- Carries two lift-rotor arms, one at each end, inside a drone's left wing, and hands their load to the wing's two spars.
- Datum: the tube's front end and axis; y aft, z up.
- Main spar 22 mm, crossing at y 110, z +4.6. Outer spar 14 mm, crossing at y 200, z 0. Both run through and are bonded.
- A cap 80 long and 16 wide is bonded on top over the main spar.
- The wing's skins close round the tube's 28 mm outside and are glued to it.
- Arm sockets: plugs of 24.8 mm, 25 deep in each end, with a 30 mm shoulder against it. The ends are 291 mm apart.
- One M3 screw holds each socket, 12 mm from the end, underneath and 7° toward the fuselage. It sets the rotor's lean.
- Three cables for each arm enter from the side, between the spars and ahead of them. The aileron servo's lead crosses the tube between the spars. Rubber grommets for 36 x 13 mm slots line the openings on both sides.
- Thrust: 59 N up, 267 mm beyond either end.
- 200 a year.

The sockets fix the bore at 25 mm. Stock 28 x 25 mm tube in 6061-T6 fits them and only needs sawing, milling and drilling.

The main spar decides the rest. Its 22.2 mm hole sits high and breaks out through the top, so only the bottom arc of the tube, about 42 mm², stays whole there. The bonded cap restores the top. Full thrust at the rear end bends this place with 59 N x 448 mm = 26 N m, if the outer spar gives no help. Over the 28 mm between arc and cap that is about 940 N, or 22 MPa in the arc. The outer spar's hole lies on the axis, where bending asks least of the wall.

Cables pass through two 36 x 13 mm slots in each side, also at mid-height and clear of both spar holes. The screw holes are a close 3.1 mm, because they set the rotors' angle. The tube is anodised before it is glued to carbon.

The part in build123d (millimetres):

```python
"""Left boom tube. Bonded on both spars. The origin lies on its axis at mid-length, 145.5 behind the front end"""

from bisect import bisect
from functools import cache
from math import asin, atan2, cos, degrees, hypot, pi, radians, sin, sqrt, tan, tanh
from build123d import *

WING_WALL = 0.4
BOND = 0.12  # glue line
SEAM = 0.08  # each half shell ends this far from its parting plane
ROUTER_R = 1.6  # left by a 3 mm cutter
HALF_SPAN = 1250
ROOT_X = 121
WING_Y, WING_Z = 397, 283
INCIDENCE = 1.6
WING_THINNING = 0.18  # the section is this much thinner at the tip
WING_EDGE = [(ROOT_X, 0), (330, 21), (520, 43), (710, 70), (860, 98), (1005, 136), (1135, 185), (1196, 220), (1230, 259), (HALF_SPAN, 320)]
WING_TRAIL = (306, 338)
WING_SECTION = [(0, 0, 0), (0.005, 0.016, 0.011), (0.02, 0.034, 0.019), (0.05, 0.056, 0.025), (0.1, 0.080, 0.029), (0.2, 0.105, 0.030), (0.3, 0.114, 0.029),
                (0.4, 0.113, 0.027), (0.5, 0.104, 0.024), (0.6, 0.089, 0.020), (0.7, 0.069, 0.015), (0.8, 0.046, 0.010), (0.9, 0.023, 0.005), (1, 0, 0)]
AILERON = ((567, 66), (1097, 48))  # span station and chord at each end
AILERON_TRAVEL = 20
AILERON_DROOP = (4, 0)  # left, right
AILERON_SERVO = (186, 82)  # along the hinge to the rod, and ahead of the hinge to the servo's shaft
AILERON_HORN = 32
BOOM_X, BOOM_Z = 428, 282
BOOM_Y = (425, 716)
BOOM_D, BOOM_BORE = 28, 25
BLISTER_Y = (BOOM_Y[0] - WING_Y + 0.5, BOOM_Y[1] - WING_Y - 0.6)  # the fairing over the boom, in the wing's frame
ROTOR_CANT = 7
CLOSE = {3: 3.1, 4: 4.1}  # where the screw locates
PLAY = 0.2  # in slots, and round what is bonded into a cut hole
COUPLING = 15  # from the boom tube's end
STUB_Z = -27
STUB_HOLE = 7
SPAR = (138, 7.5)
SPAR_D = 22
OUTER_SPAR, OUTER_SPAR_D = (228, 5.4), 14
BOOM_SLOTS, BOOM_SLOT = (495, 585), (36, 13)
SURFACE_GAP = 1.2
AILERON_WALL = 0.5
TAPE = (16, 0.12)
HORN_T, HORN_ROOT, HORN_EYE = 2, 13, 3.5
SERVO_LID = ((-36, 7), (-18, 32), 1)


def curve(xs, ys):
    """The natural cubic spline through the points, as a function."""
    h = [b - a for a, b in zip(xs, xs[1:])]
    rate = [(b - a) / d for a, b, d in zip(ys, ys[1:], h)]
    lean, load = [0], [0]
    for i in range(1, len(h)):
        pivot = 2 * (h[i - 1] + h[i]) - h[i - 1] * lean[-1]
        load.append((6 * (rate[i] - rate[i - 1]) - h[i - 1] * load[-1]) / pivot)
        lean.append(h[i] / pivot)
    bend = [0]
    for a, b in zip(lean[::-1], load[::-1]):
        bend.insert(0, b - a * bend[0])

    def at(x):
        i = min(max(bisect(xs, x) - 1, 0), len(h) - 1)
        t = x - xs[i]
        return ys[i] + t * (rate[i] - h[i] * (2 * bend[i] + bend[i + 1]) / 6) + t * t * bend[i] / 2 + t ** 3 * (bend[i + 1] - bend[i]) / (6 * h[i])
    return at


def solve(f, low, high):
    """Where f passes zero between low and high."""
    rising = f(low) < 0
    for _ in range(36):
        middle = (low + high) / 2
        low, high = (middle, high) if (f(middle) < 0) == rising else (low, middle)
    return low


def steps(start, end, count):
    return [start + (end - start) * k / count for k in range(count + 1)]


def spline(points, closed=False):
    return Edge.make_spline(points, periodic=closed, parameters=list(range(len(points) + closed)))


def lines(*points):
    return [Edge.make_line(a, b) for a, b in zip(points, points[1:])]


def block(x, y, z):
    """A box from its three ranges."""
    return Solid.make_box(x[1] - x[0], y[1] - y[0], z[1] - z[0], Plane((x[0], y[0], z[0])))


def at(origin, z=(0, 0, 1), x=None):
    """A place from its origin, its z axis and its x axis."""
    return Plane(origin, x_dir=x or ((1, 0, 0) if abs(Vector(z).normalized().X) < 0.9 else (0, 1, 0)), z_dir=z).location


def spot(place, *point):
    return (place * Pos(*point)).position


def way(place, *direction):
    return spot(place, *direction) - place.position


class Panel:
    """A flying surface with its control surface; side 1 is the upper skin and -1 the lower."""

    def __init__(self, place, wall, flap_wall, edge, trail, section, thinning, flap, travel, droop, servo, horn):
        self.place, self.wall, self.root, self.tip, self.trail = place, wall, edge[0][0], edge[-1][0], trail
        self.edge = curve([self.sweep(x) for x, _ in edge], [y for _, y in edge])
        self.heights = {side: curve([sqrt(r[0]) for r in section], [r[i] for r in section]) for side, i in ((1, 1), (-1, 2))}
        self.thinning, self.flap, self.flap_wall, self.travel, self.droop, self.servo, self.horn = thinning, flap, flap_wall, travel, droop, servo, horn
        ends = [Vector(x, self.te(x) - chord, self.inside(x, self.te(x) - chord, 1) - BOND) for x, chord in flap]
        middle = (ends[0] + ends[1]) / 2
        aft = Vector(0, 30, self.inside(middle.X, middle.Y + 30, 1) - self.inside(middle.X, middle.Y, 1))
        self.hinge = at(ends[0], (ends[1] - ends[0]).cross(aft), ends[1] - ends[0])  # x along the hinge, z square to the upper skin
        self.hinge_length = (ends[1] - ends[0]).length

    def sweep(self, x):
        return asin(min((x - self.root) / (self.tip - self.root), 1) * 0.999)

    def le(self, x):
        return self.edge(self.sweep(x))

    def te(self, x):
        return self.trail[0] + (self.trail[1] - self.trail[0]) * (x - self.root) / (self.tip - self.root)

    def point(self, x, u, side, outer):
        """The point at share u of the chord on the outside or the inside of a skin."""
        sweep = self.le(x) - self.le(x - 1)
        slant = hypot(1, sweep) - sweep * (x - self.root) / (self.tip - self.root)
        le, te = (self.le(x), self.te(x)) if outer else (self.le(x) + 0.8 * self.wall * slant, self.te(x) - self.wall)  # the sheet thins round the nose
        thin = 0.15 + 0.85 * tanh((self.sweep(self.tip) - self.sweep(x)) * sqrt((self.tip - self.root) / 12))  # the tip rounds off
        thin *= 1 - self.thinning * (x - self.root) / (self.tip - self.root)
        nose = tanh(sqrt(u) / 0.12)
        skin = (self.wall + 0.1) * nose ** 2 if outer else 0.4 * nose - 0.3
        return Vector(x, le + u * (te - le), side * (SEAM + (self.te(x) - self.le(x)) * thin * self.heights[side](sqrt(u)) + skin))

    def inside(self, x, y, side):
        le, te = (self.point(x, u, side, False).Y for u in (0, 1))
        return self.point(x, min(max((y - le) / (te - le), 0), 1), side, False).Z

    def loft(self, side, outer):
        """A skin's outer body, or the room inside it, which runs on past the root and the parting."""
        wires = []
        for share in steps(1, 0, 24):
            out = cos(pi / 2 * (0.03 + share * (0.42 + 0.55 * share))) / cos(pi / 2 * 0.03)  # closer together toward the tip
            station = self.root + (self.tip - self.root) * out - (0 if outer else 4 * (1 - out))
            x = station - (0 if outer else 0.6 * self.wall * out)
            points = [Vector(x, p.Y, p.Z) for p in (self.point(station, 1 - cos(a), side, outer) for a in steps(0, pi / 2, 16))]
            if outer:
                foot = [Vector(x, points[-1].Y, points[0].Z)]
            else:
                foot = [Vector(x, points[k].Y + lean, -3 * side) for k, lean in ((-1, 0.4), (0, -0.4))]
            wires.append(Wire([spline(points), *lines(points[-1], *foot, points[0])]))
        return Solid.make_loft(wires)


WING = Panel(Pos(0, WING_Y, WING_Z) * Rot(-INCIDENCE, 0, 0), WING_WALL, AILERON_WALL, WING_EDGE, WING_TRAIL, WING_SECTION, WING_THINNING, AILERON, AILERON_TRAVEL, AILERON_DROOP, AILERON_SERVO, AILERON_HORN)


def boom_blister(side, radius, past=3):
    """The fairing over the boom tube, in the wing's frame: round on top, with drafted flanks."""
    lean = radians(4)
    edge = Vector(radius * cos(lean), 0, side * radius * sin(lean))
    foot = edge + Vector(16 * tan(lean), 0, -side * 16)
    other = [Vector(-p.X, 0, p.Z) for p in (foot, edge)]
    section = Face(Wire([Edge.make_three_point_arc(other[1], (0, 0, side * radius), edge), *lines(edge, foot, *other)]))
    solid = Solid.extrude(section, (0, BOOM_Y[1] - BOOM_Y[0] + 2 * past, 0))
    return solid.moved(WING.place.inverse() * Pos(BOOM_X, BOOM_Y[0] - past, BOOM_Z))


def half_space(side, start):
    return block((-2000, 2000), (-500, 2000), sorted((side * start, side * 200)))


@cache
def panel_room(panel, side):
    """The inside of a skin, running past every rim."""
    with BuildPart() as room:
        add(panel.loft(side, False))
        if panel is WING:
            add(boom_blister(side, BOOM_D / 2 + BOND) & half_space(side, -2.5))
    return room.part


@cache
def panel_skin(panel, side):
    with BuildPart() as skin:
        add(panel.loft(side, True))
        if panel is WING:
            add(boom_blister(side, BOOM_D / 2 + BOND + WING_WALL) & block((0, HALF_SPAN), BLISTER_Y, sorted((side * SEAM, side * 50))))
        add(panel_room(panel, side), mode=Mode.SUBTRACT)
    return skin.part


def mean(span):
    return (span[0] + span[1]) / 2


def extent(span):
    return abs(span[1] - span[0])


def each(places, *inner):
    """Every inner place in each of the outer places."""
    return [place * local for place in places for local in inner]


ARMS = [at((side * BOOM_X, y + end * COUPLING, BOOM_Z), (0, end, 0), (-end * cos(radians(ROTOR_CANT)), 0, end * side * sin(radians(ROTOR_CANT))))
        for side in (1, -1) for y, end in zip(BOOM_Y, (-1, 1))]


def drilled(places, d, depth=6):
    """Holes along the z axes of those places, to each side of them."""
    with Locations(*places):
        Cylinder(d / 2, 2 * depth, mode=Mode.SUBTRACT)


def surface_corners(panel, inset):
    """A control surface in plan, in the panel's frame: its two ends on the hinge, then on the trailing edge."""
    start, span = panel.hinge.position, way(panel.hinge, 1, 0, 0)
    ends = (panel.flap[0][0] + inset, panel.flap[1][0] - inset)
    return [start + span * ((x - start.X) / span.X) for x in ends] + [Vector(x, panel.te(x), SEAM + panel.wall) for x in ends[::-1]]


def surface_cut(panel):
    """What is routed out of both skins for the control surface."""
    corners = [(p.X, p.Y + shift) for p, shift in zip(surface_corners(panel, 0), (-0.3, -0.3, 8, 8))]
    with BuildSketch(mode=Mode.PRIVATE) as cut:
        Polygon(*corners, align=None)
        fillet(cut.vertices(), ROUTER_R)
    return cut.sketch


def lid_opening(link, grow=0.5):
    """The servo's opening in plan."""
    xs, ys, _ = SERVO_LID
    middle, span = spot(link.seat, mean(xs), mean(ys), 0), way(link.seat, 1, 0, 0)
    with BuildSketch(mode=Mode.PRIVATE) as opening:
        with Locations((middle.X, middle.Y)):
            RectangleRounded(extent(xs) + 2 * grow, extent(ys) + 2 * grow, 3.5, rotation=degrees(atan2(span.Y, span.X)))
    return opening.sketch


STUB_SEAT = Pos(0, -BOOM_D / 2, STUB_Z) * Rot(90, 0, 0)  # in an arm's frame


def stub_holes():
    """Round the heads of the stubs' screws, in plan."""
    with BuildSketch(mode=Mode.PRIVATE) as holes:
        with Locations(*[(p.X, p.Y) for arm in ARMS[:2] for p in [spot(WING.place.inverse() * arm * STUB_SEAT, 0, 0, WING_WALL)]]):
            Circle(STUB_HOLE / 2)
    return holes.sketch


@cache
def skin(link, side):
    cuts = [surface_cut(link.panel)] + [lid_opening(link)] * (side < 0) + [stub_holes()] * (side < 0 and link.panel is WING)
    with BuildPart() as shell:
        add(panel_skin(link.panel, side))
        for cut in cuts:
            extrude(cut, amount=60, both=True, mode=Mode.SUBTRACT)
    return shell.part


BOOM = Pos(0, mean(BOOM_Y), BOOM_Z)
BOOM_HOLES = [(p.Y, p.Z, d + PLAY) for axis, d in ((SPAR, SPAR_D), (OUTER_SPAR, OUTER_SPAR_D)) for p in [spot(BOOM.inverse() * WING.place, 0, *axis)]]


def boom_openings():
    """Holes for both spars and slots for the cables, seen from the side."""
    with BuildSketch(mode=Mode.PRIVATE) as side:
        for y, z, d in BOOM_HOLES:
            with Locations((y, z)):
                Circle(d / 2)
        with Locations(*[(y - mean(BOOM_Y), 0) for y in BOOM_SLOTS]):
            SlotOverall(*BOOM_SLOT)
    return side.sketch


STUB_HOLES = each([(Pos(BOOM_X, 0, 0) * BOOM).inverse()], *each(ARMS[:2], STUB_SEAT))


def surface_planes(link):
    """The faces of a surface's shell, with their normals outward: nose, underside and both ends."""
    panel, into = link.panel, link.panel.hinge.inverse()
    corners = surface_corners(panel, SURFACE_GAP)
    middle = (corners[0] + corners[1]) / 2
    deepest = spot(into, middle.X, middle.Y, panel.inside(middle.X, middle.Y, -1) - panel.wall)
    outer, inner = (Vector(p.X, p.Y, -TAPE[1]) for p in (spot(into, *corner) for corner in corners[2:]))
    planes = [Plane((0, 1, -TAPE[1]), z_dir=(0, -cos(radians(link.lean)), -sin(radians(link.lean)))), Plane(inner, z_dir=(outer - inner).cross(deepest - inner))]
    return planes + [Plane(spot(into, *corner), z_dir=way(into, end, 0, -tan(radians(4)))) for corner, end in zip(corners, (-1, 1))]


def underside(link, y):
    """How deep the surface's underside lies at its horn."""
    plane = surface_planes(link)[1]
    return plane.origin.Z - ((link.panel.servo[0] - plane.origin.X) * plane.z_dir.X + (y - plane.origin.Y) * plane.z_dir.Y) / plane.z_dir.Z


def horn_root(link):
    """The horn starts behind the shell's rounded nose."""
    start = round(solve(lambda y: y - 1 + underside(link, y) * tan(radians(link.lean)), 0, 40)) + 4
    return start, start + HORN_ROOT


def horn(link):
    start, end = horn_root(link)
    eye = link.eye(link.tilt)
    with BuildPart() as lever:
        with BuildSketch(Plane.YZ):
            foot = [(y, underside(link, y) - 0.3) for y in (start, end)]
            Polygon((start, 0), foot[0], *[(eye.Y + HORN_EYE * cos(radians(a)), eye.Z + HORN_EYE * sin(radians(a))) for a in (150, -40)], foot[1], (end, 0), align=None)
            with Locations((eye.Y, eye.Z)):
                Circle(HORN_EYE)
                Circle(2 / 2, mode=Mode.SUBTRACT)  # M2
        extrude(amount=HORN_T / 2, both=True)
    return lever.part


with BuildPart() as tube:
    with BuildSketch(Plane.XZ):
        Circle(BOOM_D / 2)
        Circle(BOOM_BORE / 2, mode=Mode.SUBTRACT)
    extrude(amount=extent(BOOM_Y) / 2, both=True)
    with BuildSketch(Plane.YZ):
        add(boom_openings())
    extrude(amount=BOOM_D, both=True, mode=Mode.SUBTRACT)
    drilled(STUB_HOLES, CLOSE[3], 3)

result = tube.part
```
